When the battery of a remote-controlled fire monitor is flat, a firefighter in gloves has to turn it by hand. This piece joins the drive's shaft to a bought ball knob.

- Shaft: 10 mm, stainless steel, with a flat 4 mm from the axis along its last 13 mm.
- Knob: 22 mm ball on an M6 stud that enters 10 mm.
- Screw heads on the case behind come to within 16 mm of the shaft's end.
- Everything, knob included, must stay within 90 mm of the shaft's axis.
- Torque: up to 3.4 N m on a stiff joint, for no more than 50 N at the hand. One turn moves the monitor 6.7 degrees.

It lives outdoors, in spray and road salt, and turns along whenever the motor runs. It should come off with a hex key. We build 200 a year.

The hand force sets the throw: 3.4 N m / 50 N = 68 mm. With the knob's 11 mm radius the crank sweeps 79 mm, inside the 90 allowed.

A flat arm from 6061 bar is enough, milled to a taper between a 12 mm radius at the shaft and 8 mm at the knob. It is light, so it adds little to what the motor turns. Bare 6061 stands up to salt by itself, but against the stainless shaft it corrodes where brine creeps in, and the bore can seize. So the bore is greased at assembly, and the set screw and the knob's stud go in with medium thread locker, which keeps brine out of their threads and still yields to hand tools.

The arm is 12 mm thick for its holes, since bending is slight. It gives the knob's stud more than its 10 mm of thread. It also leaves 3.5 mm on each side of the M5 set screw that enters from the hub's edge at mid-thickness. That screw bears on the shaft's flat, and one key takes the crank off.

The bore is reamed to 10 mm so that the knob runs without wobble. With the arm on the shaft's last 13 mm, about 3 mm remain to the screw heads behind.

The model, in build123d:

```python
"""Crank."""

from math import asin, cos, degrees, radians, sin
from typing import NamedTuple
from build123d import *

COARSE = {3: 0.5, 4: 0.7, 5: 0.8, 6: 1, 8: 1.25, 10: 1.5, 12: 1.75}
X = Vector(1, 0, 0)
Z = Vector(0, 0, 1)
UP = (Align.CENTER, Align.CENTER, Align.MIN)


def polar(r, angle, z=0.0):
    return Vector(r * cos(radians(angle)), r * sin(radians(angle)), z)


class Drilled(NamedTuple):
    """A hole from its mouth inward; a tapped one has a pitch, and depth is then its thread's."""

    at: Vector
    along: Vector
    d: float
    depth: float
    pitch: float = 0
    through: bool = False
    reamed: bool = False

    @property
    def drill_depth(self):
        return self.depth + (0 if self.through else 2 * self.pitch)


def tapped(at, along, d, depth, through=False):
    return Drilled(Vector(at), along, d, depth, COARSE[d], through)


def plain(at, along, d, depth, reamed=False):
    return Drilled(Vector(at), along, d, depth, through=True, reamed=reamed)


SHAFT_D = 10
CRANK_R = 68
CRANK_T = 12
CRANK_ENDS = (12, 8)
CRANK_HOLES = [
    plain((0, 0, CRANK_T), -Z, SHAFT_D, CRANK_T, reamed=True), tapped((-CRANK_R, 0, CRANK_T), -Z, 6, CRANK_T, through=True),
    tapped((CRANK_ENDS[0], 0, CRANK_T / 2), -X, 5, 8, through=True),
]


def rod(at, along, length, d, end_d=None, mode=Mode.ADD):
    with Locations(Plane(at, z_dir=along)):
        if end_d:
            Cone(d / 2, end_d / 2, length, align=UP, mode=mode)
        else:
            Cylinder(d / 2, length, align=UP, mode=mode)


def drill(*holes):
    for h in holes:
        rod(h.at - h.along, h.along, h.depth + 1, h.d, mode=Mode.SUBTRACT)
        if h.drill_depth > h.depth:
            rod(h.at, h.along, h.drill_depth, h.d - h.pitch, mode=Mode.SUBTRACT)


def crank_outline():
    (big, small), lean = CRANK_ENDS, degrees(asin((CRANK_ENDS[0] - CRANK_ENDS[1]) / CRANK_R))
    with BuildSketch() as sketch:
        Circle(big)
        with Locations((-CRANK_R, 0)):
            Circle(small)
        Polygon(polar(big, 90 + lean), polar(small, 90 + lean) - X * CRANK_R, polar(small, -90 - lean) - X * CRANK_R, polar(big, -90 - lean), align=None)
    return sketch.sketch


with BuildPart() as part:
    extrude(crank_outline(), CRANK_T)
    drill(*CRANK_HOLES)

result = part.part
```
